Under two circuit boards at up to 3,400 V lies an earthed steel floor, and this part insulates it. Datum in mm: case centre line, case front, floor's top face.

The boards' undersides are 14.5 above the floor, and soldered pins come down to 12. We want 17 mm of air or solid insulation. The boards cover x ±150, y 24–188 and x ±154, y 191–311. They stand on 7.1 mm standoffs at (±142, 32), (-46, 32), (62, 32), (±142, 180), (-22, 180), (±147, 199), (39, 199), (±147, 303) and (39, 303). Free floor ends at x ±158 and, at the back, at y 313, where a bend begins. Nothing presses on the part. Up to 40 °C outside; 500 a year.

The pins are 12 mm from the steel and should have 17 mm, so air alone will not do. A solid sheet solves it without raising the boards. I take 0.5 mm flame-retardant polycarbonate: at about 15 kV/mm it stands some 7.5 kV, twice what is needed, and uses hardly any of the height.

One sheet covers both boards, 308 mm wide and from y 24 to y 311, so there is no seam below the gap between them. It ends 2 mm before the bend and lies flat.

The 13 holes are 8 mm, which leaves 0.45 mm round each standoff, enough to drop the sheet over all of them at once. It is stuck down, as it carries no load. The shape is flat with round holes and 3 mm corners, so a steel-rule die cuts it in one stroke.

The part in CadQuery (millimetres):

```python
"""Barrier."""

import cadquery as cq

PULSE = (-150, 24)
PULSE_POSTS, PULSE_SCREW, PULSE_BOND = [(8, 8), (292, 8), (8, 156), (128, 156), (292, 156)], (104, 8), (212, 8)  # the last screw earths the board
PULSE_HOLES = [*PULSE_POSTS, PULSE_SCREW, PULSE_BOND]
BANK, BANK_SIZE = (0, 251), (308, 120)
BANK_HOLES = [(x, y) for x in (-147, 39, 147) for y in (-52, 52)]
BARRIER_T = 0.5


def spots(frame, points):
    """A place for each point of a plane or a board."""
    return [(frame[0] + x, frame[1] + y) for x, y in points]


HV_STANDOFFS = spots(PULSE, PULSE_HOLES) + spots(BANK, BANK_HOLES)

front, back = PULSE[1], BANK[1] + BANK_SIZE[1] / 2
barrier = (
    cq.Workplane("XY", origin=(0, (front + back) / 2, 0))
    .box(BANK_SIZE[0], back - front, BARRIER_T, centered=(True, True, False))
    .edges("|Z")
    .fillet(3)
    .faces(">Z")
    .workplane(origin=(0, 0, 0))
    .pushPoints(HV_STANDOFFS)
    .hole(2 * 4)
)

result = barrier
```
